This upright stands at the rear corner of a desk's cupboard, beside the knee space, and runs from the floor to a top panel at 740 mm. Heights are from the floor. On its front face it meets two side rails, 19 mm thick and flush with the cupboard face, at 71 to 109 and 664 to 740 mm. On its cupboard face it meets an 18 mm back panel, 89 to 740 mm up and centred 9.5 mm from the rear face, and takes a 5 mm shelf pin 13 mm from the front face, at 437.5 mm or 32 mm up or down. On its knee face it meets a 19 mm stretcher, centred, at 89 to 165 mm, and a drawer bar whose two 4 mm screws enter 21 mm deep, 13 mm from the front face, at 628.75 and 657.25 mm. It carries up to 1,200 N in a heated home and may be 55 mm square; 40 a year.

Strength hardly matters here: 1,200 N on 48 x 48 mm is 0.5 MPa. The joints set the section, because they enter from three faces. Measured across the post, a 16 mm dowel hole from the cupboard face and a 22 mm screw pilot from the knee face still leave 10 mm of wood.

I use oak, sawn square to 740 mm and drilled in a jig, with edges rounded to 1.5 mm. Each side rail and the stretcher get two 8 mm dowels, at the quarter points of their height, so that they cannot twist. The tall back panel gets three, at 250, 480 and 670 mm.

The shelf pin has three 5 mm holes, 10 mm deep and 32 mm apart, so the shelf can be reset. The drawer bar's screws get 2.8 mm pilots, which keep the oak from splitting and leave the bar removable.

CAD program (CadQuery, mm):

```python
"""Left knee post."""

import cadquery as cq

T = 19
PLY = 18
EASE = 1.5
DOWEL_D = 8
EDGE_BORE = 16
SCREW_PILOT = 2.8
LONG_SCREW_L = 40
PIN_D = 5
PIN_BORE = 10
PIN_PITCH = 32
PIN_SET = 35
LEDGE_UP = 4.5
BASE_H = 740
SKIRT = 89
POST = 48
SIDE_RAIL_W = 76
FLOOR_RAIL = (SKIRT, 127)
STRETCHER = (SKIRT, SKIRT + SIDE_RAIL_W)
LOWER_RAIL_W, UNDER_FLOOR = 38, FLOOR_RAIL[1] - PLY
SIDE_RAILS = [(UNDER_FLOOR - LOWER_RAIL_W, UNDER_FLOOR), (BASE_H - SIDE_RAIL_W, BASE_H)]  # the cupboard's floor panel lies on the lower ones
POST_DOWEL_Z = (250, 480, 670)
SHELF_Z = 460
BATTEN_W, BATTEN_SCREW_SET = 57, 35  # height of the drawer bar, and its screws' distance from the rear face
SLIDE_Z = 24
PENCIL_Z = 619


def about(size, middle=0):
    return middle - size / 2, middle + size / 2


def width(edges):
    return edges[1] - edges[0]


def quarters(edges):
    """Where the two dowels of a rail lie."""
    return about(width(edges) / 2, sum(edges) / 2)


def pin_row(shelf_z):
    return [shelf_z - PLY - LEDGE_UP + k * PIN_PITCH for k in (0, -1, 1)]


def stock(w, h, length):
    """A length of planed oak with eased edges."""
    return cq.Workplane("XY").box(w, h, length, centered=(True, True, False)).edges("|Z").fillet(EASE)


def batten_screws(slide_z):
    return quarters(about(BATTEN_W, slide_z))


hand = 1
face, screw_y = hand * POST / 2, BATTEN_SCREW_SET - POST / 2

side_dowels = (
    cq.Workplane("XZ", origin=(0, POST / 2, 0))
    .pushPoints([(hand * (POST - T) / 2, z) for edges in SIDE_RAILS for z in quarters(edges)])
    .circle(DOWEL_D / 2)
    .extrude(EDGE_BORE)
)
post_dowels = (
    cq.Workplane("YZ", origin=(face, 0, 0))
    .pushPoints([((T - POST) / 2, z) for z in POST_DOWEL_Z])
    .circle(DOWEL_D / 2)
    .extrude(-hand * EDGE_BORE)
)
pins = (
    cq.Workplane("YZ", origin=(face, 0, 0))
    .pushPoints([(PIN_SET - POST / 2, z) for z in pin_row(SHELF_Z)])
    .circle(PIN_D / 2)
    .extrude(-hand * PIN_BORE)
)
hanger_screws = (
    cq.Workplane("YZ", origin=(-face, 0, 0))
    .pushPoints([(screw_y, z) for z in batten_screws(PENCIL_Z + SLIDE_Z)])
    .circle(SCREW_PILOT / 2)
    .extrude(hand * (LONG_SCREW_L - T + 1))
)
stretcher_dowels = (
    cq.Workplane("YZ", origin=(-face, 0, 0))
    .pushPoints([(0, z) for z in quarters(STRETCHER)])
    .circle(DOWEL_D / 2)
    .extrude(hand * EDGE_BORE)
)

result = (
    stock(POST, POST, BASE_H)
    .cut(side_dowels)
    .cut(post_dowels)
    .cut(pins)
    .cut(hanger_screws)
    .cut(stretcher_dowels)
)
```
